The pressure pipe of a fire pump, 88.9 x 5.6 mm stainless, has to be removable from the pump's outlet, and this part forms the pipe's end. The outlet pad is 150 mm across, with an 80.9 mm waterway and four M10 threads, 16 mm deep, on a 122 mm circle at 45° to the pipe's plane; a full-face rubber gasket, 1.7 mm thick when squeezed, lies between. Pressure reaches 17.5 bar, the joint is always wet, and 25 a year are needed.

A flat ring is all the pad asks for, so I laser-cut it from 12.7 mm stainless 304 and weld the pipe square onto its back. Its outside matches the pad at 150 mm.

The bore is 82.9 mm. Over that bore the water pushes with 1.75 MPa × 5,398 mm² = 9.4 kN, or 2.4 kN per bolt. Between bolt circle and pipe the lever is 16.6 mm, which bends the ring to only about 21 MPa. The thickness is there for stiffness: the bolts are 86 mm apart, and the ring must press the gasket between them too.

The holes are 11 mm for M10. A 30 mm bolt would reach 15.6 mm into the pump, only 0.4 mm short of the thread's end: a slightly long bolt, a thin plate or a gasket that settles would let it bottom before it clamps, and the joint would leak. So the bolts must be 25 mm long; they reach 10.6 mm, a full diameter of thread, which is ample for 2.4 kN. The bolt heads clear the pipe by about 7 mm, enough for the weld.

The part in CadQuery (millimetres):

```python
"""Delivery flange."""

import cadquery as cq

T13 = 12.7
CLEAR = {3: 3.4, 4: 4.5, 6: 6.6, 8: 9, 10: 11, 12: 13.5, 16: 17.5}  # ISO 273 medium
DN80 = 88.9
PIPE_WALL = 3  # sets the ring's bore; this pipe's own wall is 5.6, so its end stands 2.6 into the bore all round
FLANGE_D = 150
FLANGE_PCD = 122


def pipe_flange(d):
    return (
        cq.Workplane("XY")
        .circle(FLANGE_D / 2)
        .circle(d / 2 - PIPE_WALL)
        .polarArray(FLANGE_PCD / 2, 45, 360, 4)
        .circle(CLEAR[10] / 2)
        .extrude(T13)
    )


result = pipe_flange(DN80)
```
